Hoses, cables and a chain run behind the open side of a washing line near its entry, and need a removable screen that also carries the water valve. Two pillars hold it with M6 screws; from the first, the second is 290 mm along the line and 175 mm lower. The valve weighs 1.7 kg and hangs on two M5 screws, 82 and 178 mm along and 3 mm above the first pillar. Handwheels below reach up to 571 mm under that pillar. Rims are welded to the back along the edge. It is splashed daily; the yearly need is six.

Two screws and a light valve ask little of the sheet, so 1.5 mm stainless steel 304 is enough; the rims behind its edge stiffen it.

The outline is a six-sided blank, 424 x 455 mm overall, cut by laser. It surrounds both pillars and the valve's two screws, and ends 146 mm above the handwheels. Its edges are straight, so each rim can be a plain folded strip, and its corners are rounded to 3 mm.

The pillar holes are 6.6 mm, which takes up small errors of the welded pillars. The two 5.5 mm holes for the valve lie near the first pillar, so the valve's weight and the pull of its hoses reach the frame by a short way.

The part in build123d (millimetres):

```python
"""Entry cover. x runs along the line and y is the height above the floor; the first pillar is at (230, 935)."""

from collections import namedtuple
from build123d import *

CUT = Mode.SUBTRACT
SIDES = (-1, 1)  # to the left and right of a middle
CLEAR = {3: 3.4, 4: 4.5, 5: 5.5, 6: 6.6, 8: 9, 10: 11, 12: 13.5, 16: 17.5}
COVER_T = 1.5
Cover = namedtuple("Cover", "outline upper lower screws")
ENTRY_COVER = Cover([(168, 965), (550, 965), (592, 770), (508, 640), (305, 640), (168, 510)], slice(0, 3), slice(3, 6), [(230, 935), (520, 760)])
FILL_VALVE_AT, FILL_SCREWS = (360, 930), 96


def anticlockwise(points):
    turn = sum(a[0] * b[1] - b[0] * a[1] for a, b in zip(points, points[1:] + points[:1]))
    return points if turn > 0 else points[::-1]


def plate(outline, t, *holes, radius=0):
    """A flat piece about z = 0. outline: (w, h) or a list of corners; holes: (diameter, places)."""
    with BuildPart() as part:
        with BuildSketch() as shape:
            if isinstance(outline, tuple):
                Rectangle(*outline)
            else:
                Polygon(*anticlockwise(outline), align=None)
            if radius:
                fillet(shape.vertices(), radius)
            for d, at in holes:
                with Locations(*at):
                    Circle(d / 2, mode=CUT)
        extrude(amount=t / 2, both=True)
    return part.part


def cover_face(cover, *holes):
    return plate(cover.outline, COVER_T, (CLEAR[6], cover.screws), *holes, radius=2 * COVER_T)


result = cover_face(ENTRY_COVER, (CLEAR[5], [(FILL_VALVE_AT[0] + s * FILL_SCREWS / 2, FILL_VALVE_AT[1] + 8) for s in SIDES]))
```
